This part closes one long side of a sprue picker's frame, keeping hands off the moving carriage and tying the frame's two end plates together.

- Datum: the frame's centre line, and the front plate's outer face. The front plate lies from 0 to 22 mm, the rear plate from 493 to 529 mm.
- Towards their sides both plates are 52 mm high, with their side edge 124 mm from the centre line. Above and below, a bevel runs from 124 mm out at 11.5 mm height to 115.6 mm out at 26 mm height. The bevels can take threads.
- Inside, moving parts reach 102 mm out at up to 19 mm height; screw heads reach 24 mm below centre, up to 98 mm out.
- Someone may lean on its middle with 200 N.
- Indoors, oil mist.
- It fits either side; 800 are needed a year.

A long part of constant section, 800 times a year, suits an extrusion: 6063-T6, sawn to 529 mm, drilled and painted.

The section is an open C with a 2 mm wall that follows the plates' outline. It touches them only on the two bevels; web and flanges stand 0.3 mm clear. Two sloping faces locate it both sideways and in height, while a third contact would fight them.

The flanges run inward to 97 mm from the centre line. They pass 2.3 mm clear of the screw heads and give the section depth. With 200 N in the middle, 200 × 491 / 4 = 24.6 N m bends a section modulus of about 780 mm³: some 32 MPa.

Six 5.5 mm holes for M5 screws go square through the bevels: one pair at the front plate, two pairs at the thicker rear plate. The section is symmetrical about its middle height, so the part turned over fits the other side.

The model, in FreeCAD:

```python
"""Side member.

X runs along the frame, with the front plate's outer face at X = -600; the frame's centre line is Y = Z = 0.
"""

import math
import FreeCAD as App
import Part
from FreeCAD import Vector

X = Vector(1, 0, 0)
BOTH = (-1, 1)


def polar(radius, degrees):
    return radius * math.cos(math.radians(degrees)), radius * math.sin(math.radians(degrees))


CLEAR = {3: 3.4, 4: 4.5, 5: 5.5, 6: 6.6, 8: 9, 10: 11}
ROOT_X, END_X = (-107, -71), (-600, -578)
FRAME_HALF, FRAME_H, BEVEL_Z, BEVEL = 124, 26, 11.5, 30
BEVEL_Y = FRAME_HALF - (FRAME_H - BEVEL_Z) * math.tan(math.radians(BEVEL))
MEMBER_WALL, MEMBER_EDGE, MEMBER_GAP = 2, 97, 0.3
MEMBER_SCREWS_X = (sum(END_X) / 2, ROOT_X[0] + 9, ROOT_X[1] - 9)


def member_screws(stations):
    """The places of the screws on the bevels' outer faces, each with its way out."""
    out_y, out_z = polar(1, BEVEL)
    y, z = (FRAME_HALF + BEVEL_Y) / 2 + MEMBER_WALL * out_y, (FRAME_H + BEVEL_Z) / 2 + MEMBER_WALL * out_z
    return [(Vector(x, y, j * z), Vector(0, out_y, j * out_z)) for j in BOTH for x in stations]


def outline(corners):
    """A face through corners (point, radius), rounded where the radius is not 0."""
    bends = []
    for (before, _), (p, radius), (after, _) in zip(corners[-1:] + corners[:-1], corners, corners[1:] + corners[:1]):
        if radius:
            a, b = (before - p).normalize(), (after - p).normalize()
            half = a.getAngle(b) / 2
            reach = radius / math.tan(half)
            top = p + (a + b).normalize() * (radius / math.sin(half) - radius)
            bends.append((p + a * reach, top, p + b * reach))
        else:
            bends.append((p, None, p))
    edges = []
    for (first, top, last), following in zip(bends, bends[1:] + bends[:1]):
        if top is not None:
            edges.append(Part.Arc(first, top, last).toShape())
        edges.append(Part.LineSegment(last, following[0]).toShape())
    return Part.Face(Part.Wire(edges))


def strip(points, thickness, radius):
    """The corners of a wall of even thickness whose middle runs through these points; radius is that inside its bends."""
    ways = [(b - a).normalize() for a, b in zip(points, points[1:])]
    lefts = [X.cross(w) for w in ways]
    mitres = [lefts[0], *((a + b) * (1 / (1 + a.dot(b))) for a, b in zip(lefts, lefts[1:])), lefts[-1]]
    turns = [0, *(a.cross(b).x for a, b in zip(ways, ways[1:])), 0]

    def side(s):
        return [(p + m * (s * thickness / 2), radius + thickness * (turn * s < 0) if turn else 0)
                for p, m, turn in zip(points, mitres, turns)]

    return side(1) + side(-1)[::-1]


def member_section():
    """It bears on the plates with its two bevels; flanges and web stand clear."""
    slope, middle = math.tan(math.radians(BEVEL)), MEMBER_WALL / 2
    z, y = FRAME_H + MEMBER_GAP + middle, FRAME_HALF + MEMBER_GAP + middle
    shift = middle / math.cos(math.radians(BEVEL))
    upper = [(MEMBER_EDGE, z), (BEVEL_Y + shift - (z - FRAME_H) * slope, z), (y, BEVEL_Z - (y - FRAME_HALF - shift) / slope)]
    points = [*upper, *((u, -v) for u, v in reversed(upper))]
    return strip([Vector(END_X[0], u, v) for u, v in points], MEMBER_WALL, 0.5)


member = outline(member_section()).extrude(X * (ROOT_X[1] - END_X[0]))

# The drills run 1 mm past the wall on either side
holes = [Part.makeCylinder(CLEAR[5] / 2, MEMBER_WALL + 2, p - out * (MEMBER_WALL + 1), out)
         for p, out in member_screws(MEMBER_SCREWS_X)]

result = member.cut(holes)
Part.show(result)
```
